We need the contact that joins two neighbouring AA cells in series in a toy's battery bay: three a product, 180,000 a year. It carries up to 2.3 A.

Measure from the bay's floor, its end wall, and the midpoint between the cells. The cell axes lie at ±7.5 mm, 7.4 mm above the floor. A nominal cell ends 3.4 mm from the end wall; short cells must still make contact. One cell shows its 5 mm button, the other its flat end.

Ribs hold the contact with its back 1.1 mm off the wall, in a groove 0.35 mm wide between stems 28.1 mm apart. The floor is 1.8 mm thick and has one slot, 1.2 mm wide, from 0.3 to 1.5 mm off the wall and from 10.5 to 13.45 mm off the middle, on the right as seen from the cells with the door on top. The door closes 16.0 mm above the floor. Behind each cell a stop rib, 1.5 mm wide and 5.8 mm high, reaches 2.77 mm from the wall. Children change the cells, so the contact must not come out with them.

One stamping does everything: 0.3 mm spring steel, nickel-plated so that it stays conductive. The plate is 28 mm wide and hangs a tongue 5 mm wide in front of each cell. Each tongue starts at a 1.5 mm lip near the door and points down to the floor, so an inserted cell slides along it and does not catch its tip. The tip lies 5.35 mm above the floor, inside the reach of the 5 mm button.

With a cell in place the tongue stands at 13°, as drawn; it is bent to 20.5° when free, which puts its tip 1.1 mm further out, to follow short cells. I estimate 3.4 N of contact force, to be tested. At the root that gives 3.4 × 8.95 / 0.075 mm³ = 406 MPa. The lip is loaded harder: on each side of the tongue it is twisted by half the moment, 3.4 × 9.7 / 2 = 16.5 N mm, which on its 1.5 × 0.3 mm section gives 16.5 / 0.0393 mm³ = 420 MPa in shear, equal to 730 MPa in tension. Hardened spring strip yields above 1000 MPa and carries both; soft strip would not. The stop rib is 0.3 mm behind the tongue and catches it before it is overbent.

A foot at one side goes through the floor slot, and its 0.4 mm barb latches underneath. The 1.5 mm hole in the middle leg is a pilot for the die.

CAD program (FreeCAD, mm):

```python
"""Bridge contact, drawn with the cells in place.

The origin is midway between the cells, 14.3 above the bay's floor and 1.1 off its end wall, at the plate's back.
Y points to the door, Z to the cells.
"""

import math
import FreeCAD as App
import Part
from FreeCAD import Vector

AA_PITCH = 15
STRIP = 0.3
TONGUE_W = 5
TONGUE_ROOT = 0.3
TONGUE_L = 8.6
TONGUE_R = 1.2
TONGUE_ANGLE = 13
CONTACT_H = 14.3
CONTACT_LIP = 1.5
CONTACT_W = 13
CONTACT_GAP = 7
FOOT, FOOT_L, FOOT_BARB = (-3, -0.6), 5, 0.4  # from the plate's edge: it passes through the bay's floor, and its barb catches behind
CONTACT_PILOT = {1: (-5, -5), 2: (0, -5)}
BAY_WALL = 1.8


def polar(r, angle):
    return r * math.cos(math.radians(angle)), r * math.sin(math.radians(angle))


def contact_width(cells):
    return CONTACT_W + (cells - 1) * AA_PITCH


def contact_foot(cells):
    """Outline of the barbed foot, from the plate's lower edge round to it again."""
    (inner, outer), catch, tip = (contact_width(cells) / 2 + x for x in FOOT), -CONTACT_H - BAY_WALL - 0.1, -CONTACT_H - FOOT_L
    return [(inner, -CONTACT_H), (inner, tip), (outer - 0.1, tip), (outer + FOOT_BARB, catch - 0.4), (outer + FOOT_BARB, catch), (outer, catch), (outer, -CONTACT_H)]


cells = 2

places, width = [(k - (cells - 1) / 2) * AA_PITCH for k in range(cells)], contact_width(cells)

plate = Part.makeBox(width, CONTACT_H + CONTACT_LIP, STRIP, Vector(-width / 2, -CONTACT_H, 0))
gap = Part.makeBox(CONTACT_GAP, 2 * CONTACT_H, STRIP, Vector(-CONTACT_GAP / 2, -2 * CONTACT_H, 0))
gap = gap.makeFillet(0.4, [e for e in gap.Edges if e.BoundBox.ZLength > STRIP / 2])
for x in places:
    plate = plate.cut(gap.translated(Vector(x, 0, 0)))

points = [Vector(x, y, 0) for x, y in contact_foot(cells)]
foot = Part.Face(Part.makePolygon(points + points[:1])).extrude(Vector(0, 0, STRIP))
root = Part.makeBox(TONGUE_W, TONGUE_ROOT, STRIP, Vector(-TONGUE_W / 2, -TONGUE_ROOT, 0))

centre, way = Vector(-TONGUE_W / 2, -TONGUE_ROOT, STRIP + TONGUE_R), Vector(0, *polar(TONGUE_L, 180 - TONGUE_ANGLE))
inner, outer = ([centre + Vector(0, *polar(r, -90 - TONGUE_ANGLE * share)) for share in (0, 0.5, 1)] for r in (TONGUE_R, TONGUE_R + STRIP))
profile = Part.Wire([
    Part.Arc(*inner).toShape(),
    *Part.makePolygon([inner[-1], inner[-1] + way, outer[-1] + way, outer[-1]]).Edges,
    Part.Arc(*outer[::-1]).toShape(),
    Part.LineSegment(outer[0], inner[0]).toShape(),
])
tongue = Part.Face(profile).extrude(Vector(TONGUE_W, 0, 0))

part = plate.multiFuse([foot] + [s.translated(Vector(x, 0, 0)) for x in places for s in (root, tongue)])
part = part.cut(Part.makeCylinder(1.5 / 2, STRIP, Vector(*CONTACT_PILOT[cells], 0)))

result = part.removeSplitter()
Part.show(result)
```
